At the tail of a 25 t underground loader we need a bumper that takes knocks against the roadway's sides, anchors two tow lugs and serves as counterweight with at least 750 kg. It joins a 50 mm tail plate whose lower edge is 457 mm above the floor and whose lowest cooling slots begin at 813 mm; it may stand out no more than 200 mm behind that plate and no wider than the tyres, 2400 mm. The lugs sit on its rear face 1168 mm either side of the middle, and one of them may have to pull the loaded machine up a 1 in 6 slope, 71 kN; yearly need 40.

Weight in little length is the main demand. A solid bar of 180 × 250 mm, 2400 mm long, weighs about 840 kg. A welded box of the same outside in 12 mm plate would weigh under 200 kg and still need filling.

The bar covers the full width over the tyres, so it lies flush with them along a straight wall, and where the tail swings out it meets the wall before the wheels do. At 250 mm high it fits between the tail plate's lower edge and the cooling slots, and 180 mm keeps it inside the length allowed. The long edges are rounded to 24 mm, so that a glancing blow from above or below slides off. The sawn ends, which meet the roadway's sides, are drawn with square edges that would catch on the rock: their upright rear edges must be ground round to about 5 mm before the bar is welded on.

Towing hardly loads it: 71 kN is small against a section of 45,000 mm². S355 billet is sawn to length and, apart from grinding those end edges, needs no other machining. With preheat it welds well to the tail plate and the lugs.

The model, in CadQuery:

```python
"""Bumper, drawn standing on one end: x points to the rear, y up, and z along its length. The tail plate's face is at x = -90, the machine's middle at z = 1200."""

import cadquery as cq

TYRE_FACE = 1200
SKIN_T = 12
BUMPER_H = 250
BUMPER_W = 180

bar = (
    cq.Workplane("XY")
    .rect(BUMPER_W, BUMPER_H)
    .extrude(2 * TYRE_FACE)
    .edges("|Z")
    .fillet(2 * SKIN_T)
)

result = bar
```
